A belt pulley hangs under a drive plate on an upright shaft. The upper bearing sits in the plate; this part holds the lower one. Origin: shaft axis, at the underside of the beam above. Depths are downwards, and the belt leaves towards -x.

- Lower bearing: outer ring 26 x 8 mm, from 51 to 59 deep. It slides in by hand and must be held from below.
- Belt: its two runs pull 400 N together, at 36 deep. The upper bearing's middle is at 8.
- Drive plate: underside at 12, M5 threads at x 41, y ±30 and x -65, y ±12.
- Four aluminium tubes, 10 outside, 6 inside and 39 long, stand between plate and this part.

It comes off downwards to change the belt. Ten are needed a year.

The belt pulls at 36 mm depth between bearings at 8 and 55, so the lower one takes 400 x 28 / 47 = 238 N. The four tubes carry that sideways. As posts clamped at both ends they give way by about 238 x 39³ / (4 x 12 x 70,000 x 427) = 0.01 mm, so no side walls are needed.

The bridge is a 10 mm plate of 6061 aluminium, milled from two sides. The seat is 26 mm wide and 8 deep, flush with the ring. It is bored to H7, 26.000 to 26.021 mm, so that the ring, 26.000 at the most, slides in by hand without rattling. Below it a 20 mm hole leaves a 2 mm lip that carries the ring. A 0.5 mm chamfer leads the bearing in.

The outline is 76 mm wide at the bearing and narrows to 40 at its end, beyond the far pair of screws. Counterbores 5 mm deep sink the screw heads into the underside.

The model, in CadQuery:

```python
"""Bearing bridge."""

import cadquery as cq

CLEAR = {3: 3.4, 4: 4.5, 5: 5.5, 6: 6.6}
COUNTERBORE = {3: 6.5, 4: 8, 5: 10, 6: 11}

DRIVE_HALF = 38
DRIVE_END = 49
BRIDGE_Z = (-61, -51)
BEARING_OD = 26
BEARING_W = 8
BOLT_D = 5
BOLT_SEAT_Z = -56
BOLT_POINTS = [(41, -30), (41, 30), (-65, -12), (-65, 12)]

# Plate
bridge = (
    cq.Workplane("XY", origin=(0, 0, BRIDGE_Z[0]))
    .polyline([
        (-76, -20),
        (-32, -DRIVE_HALF),
        (DRIVE_END, -DRIVE_HALF),
        (DRIVE_END, DRIVE_HALF),
        (-32, DRIVE_HALF),
        (-76, 20),
    ])
    .close()
    .extrude(BRIDGE_Z[1] - BRIDGE_Z[0])
    .edges("|Z and >X")
    .fillet(2)
)

# Bearing seat, with a chamfer at its mouth
bridge = (
    bridge.faces(">Z")
    .workplane(origin=(0, 0, 0))
    .cboreHole(20, BEARING_OD, BEARING_W)
    .faces(">Z")
    .edges(cq.selectors.RadiusNthSelector(-1))
    .chamfer(0.5)
)

# Clearance holes, counterbored from below
result = (
    bridge.faces("<Z")
    .workplane(origin=(0, 0, 0))
    .pushPoints(BOLT_POINTS)
    .cboreHole(CLEAR[BOLT_D], COUNTERBORE[BOLT_D], BOLT_SEAT_Z - BRIDGE_Z[0])
)
```
